- Closes the figure between the legs of a fitting mannequin and carries the crotch seam of trousers. Its outside follows the given body surface.
- Datum: the centre of the underside of a fixed 6 mm plate; x left, y back, z up.
- Fixing points: the two ends of a bar on that plate, with M3 threads at (27, -62, 9) facing forward and (27, 84, 9) facing back. There are no others.
- Neighbours: hip shells on both sides, whose edges close in to x = ±49.8; back hip shells above z = 49; a belly panel whose lower edge rises from z = 49 at the centre to 65 at x = 47; thighs below z = -81; under the fixed plate a leg plate on each side, at y = 0 to 6, from x = ±48 outward.
- Load: a seam pulls it upward with 40 N.
- Smooth and paintable; 30 a year.

Both screws lie on one line, 27 mm off centre, so they alone would let the saddle turn about that line. A web 6 mm thick therefore crosses the inside and ends 0.2 mm under the plate. A seam pulled up presses it against the plate. If the right side sags, the web's left end bears instead.

The shape is a double-curved saddle with a web and two deep screw tubes. At 30 a year that suits sintered PA12, with no mould to pay for, filled and painted afterwards.

The wall is 3 mm. The saddle is 88 mm wide, which leaves 5.8 mm to the hip shells at their closest, and 4 mm between the web's ends and the leg plates. Its upper edges stay 8 mm below the belly panel and the back hip shells.

Each screw sits at the bottom of a 7 mm well, on a 3 mm floor, so the head is hidden below the surface.

The part in CadQuery (millimetres):

```python
"""Crotch saddle. Its two screws lie in one line, so a web bears under the pelvis plate and keeps it from turning.
z is measured from the floor: the datum, the centre of that plate's underside, lies at z = 1029."""

import math
import cadquery as cq

WALL = 3
HIP = ((952, 23, 169, -78, 90, 2.1, 96), (988, 13, 175, -86, 101, 2.1, 94), (1020, -26, 180, -92, 115, 2.2, 80), (1086, -120, 184, -103, 133, 2.3, 38),
       (1128, -160, 184, -110, 135, 2.3, 14), (1170, -181, 181, -116, 129, 2.3, 0), (1212, -170, 170, -118, 118, 2.3, 0), (1246, -156, 156, -117, 109, 2.3, 0))
RING_POINTS, RING_STEP = 56, 22
FAR = 400  # past every panel
SEAM = 8
LOWER_BELLY_EDGE = ((0, 1078), (47, 1094), (82, 1130), (95, 1172), (88, 1215), (81, 1252))
CROTCH_X = 44
CROTCH_TOP_BACK = 1070
SOCKET_PLAY, SOCKET_WALL, SOCKET_FLOOR = 0.2, 3, 3
RIB_T = 6
SCREW_WELL = 7  # the sunk screw holes in the faces
CROTCH_SCREW_X, CROTCH_BAR = 27, (-62, 84)
CROTCH_WEB_Z = 985  # the lower edge of the web inside the saddle
CLEAR = 3.4
SHORT_STANDOFF = 60
PLATE = 6
HIP_Z = 1095
PELVIS_Z = HIP_Z - SHORT_STANDOFF - PLATE


def polar(radius, angle):
    return radius * math.cos(math.radians(angle)), radius * math.sin(math.radians(angle))


def row_at(rows, z):
    """The row at any height, on curves that pass through the given rows and never overshoot them."""
    rates = [[(v - u) / (b[0] - a[0]) for u, v in zip(a, b)] for a, b in zip(rows, rows[1:])]
    slopes = [rates[0], *([2 * p * q / (p + q) if p * q > 0 else 0 for p, q in zip(a, b)] for a, b in zip(rates, rates[1:])), rates[-1]]
    k = min(max(sum(r[0] <= z for r in rows) - 1, 0), len(rows) - 2)
    h = rows[k + 1][0] - rows[k][0]
    t = (z - rows[k][0]) / h
    return [(1 + 2 * t) * (1 - t) ** 2 * a + t * (1 - t) ** 2 * h * p + t * t * (3 - 2 * t) * b + t * t * (t - 1) * h * q for a, b, p, q in zip(rows[k], rows[k + 1], slopes[k], slopes[k + 1])]


def ring(rows, z):
    """Points round the skin at one height, starting on the -x side."""
    _, x0, x1, y0, y1, n, mid = row_at(rows, z)
    points = []
    for k in range(RING_POINTS):
        c, s = polar(1, 180 + 360 * k / RING_POINTS)
        r = (abs(c) ** n + abs(s) ** n) ** (-1 / n)
        x, y = mid + r * c * ((x1 - x0) / 2 + ((x0 + x1) / 2 - mid) * c * r), (y0 + y1) / 2 + r * s * (y1 - y0) / 2
        points.append(cq.Vector(x, y, z))
    return points


def skin(rows, wall=0):
    """The solid inside the skin, or inside a wall of that thickness. A wall's room runs 1 past the ends."""
    low, high = rows[0][0] - bool(wall), rows[-1][0] + bool(wall)
    heights = [low + (high - low) * k / 200 for k in range(201)]
    run, sizes = [0], [row_at(rows, z)[:5] for z in heights]
    for a, b in zip(sizes, sizes[1:]):
        run.append(run[-1] + math.hypot(b[0] - a[0], max(abs(b[i] - a[i]) for i in (2, 3, 4))))
    count, sections = max(8, round(run[-1] / RING_STEP)), []
    for k in range(count + 1):
        reach = run[-1] * k / count - 1e-6
        z = heights[min(sum(r <= reach for r in run), 200)]
        points, above = ring(rows, z), ring(rows, z + 0.1)
        if wall:
            outward = [(points[(i + 1) % RING_POINTS] - points[i - 1]).cross(cq.Vector(0, 0, 1)).normalized() for i in range(RING_POINTS)]
            points = [p - way * (wall * math.hypot(1, (q - p).dot(way) / 0.1)) for p, q, way in zip(points, above, outward)]
        edge = cq.Edge.makeSpline(points, periodic=True, parameters=list(range(RING_POINTS + 1)))
        sections.append(cq.Wire.assembleEdges([edge]))
    return cq.Workplane(obj=cq.Solid.makeLoft(sections))


def grown(points, by):
    """A line of points moved sideways, to its left."""
    out = []
    for k, (x, y) in enumerate(points):
        (ax, ay), (bx, by_) = points[max(k - 1, 0)], points[min(k + 1, len(points) - 1)]
        length = math.hypot(bx - ax, by_ - ay)
        out.append((x - by * (by_ - ay) / length, y + by * (bx - ax) / length))
    return out


def whole(half):
    """A line that starts on the centre plane, with its mirror image before it."""
    return [(-x, z) for x, z in half[:0:-1]] + list(half)


def block(x0=-FAR, x1=FAR, y0=-FAR, y1=FAR, z0=0, z1=2100):
    return cq.Workplane("XY", origin=(x0, y0, z0)).box(x1 - x0, y1 - y0, z1 - z0, centered=False)


def rod(face, d, z0, z1):
    return cq.Workplane(face).workplane(offset=z0).circle(d / 2).extrude(z1 - z0)


CROTCH_ENDS = [cq.Plane((CROTCH_SCREW_X, y, PELVIS_Z + 1.5 * PLATE), (1, 0, 0), (0, sign, 0)) for y, sign in zip(CROTCH_BAR, (-1, 1))]

mid_wall = skin(HIP, WALL / 2)
belly_window = cq.Workplane("XZ").spline(grown(whole(LOWER_BELLY_EDGE), -SEAM)).close().extrude(FAR)

web = mid_wall.intersect(block(0, CROTCH_X, -RIB_T / 2, RIB_T / 2, CROTCH_WEB_Z, PELVIS_Z - SOCKET_PLAY))
half = (
    skin(HIP)
    .intersect(block(0, CROTCH_X, z1=LOWER_BELLY_EDGE[2][1]))
    .cut(belly_window)
    .cut(block(y0=0, z0=CROTCH_TOP_BACK))
    .cut(skin(HIP, WALL))
    .union(web)
)
saddle = half.mirror("YZ", union=True)
for end in CROTCH_ENDS:
    # a tube from the skin in to the end of the bar
    boss = mid_wall.intersect(rod(end, SCREW_WELL + 2 * SOCKET_WALL, 0, 110))
    # a clearance hole through the floor, and the well that hides the head
    saddle = (
        saddle.union(boss)
        .cut(rod(end, CLEAR, -1, SOCKET_FLOOR + 1))
        .cut(rod(end, SCREW_WELL, SOCKET_FLOOR, 110))
    )

result = saddle
```
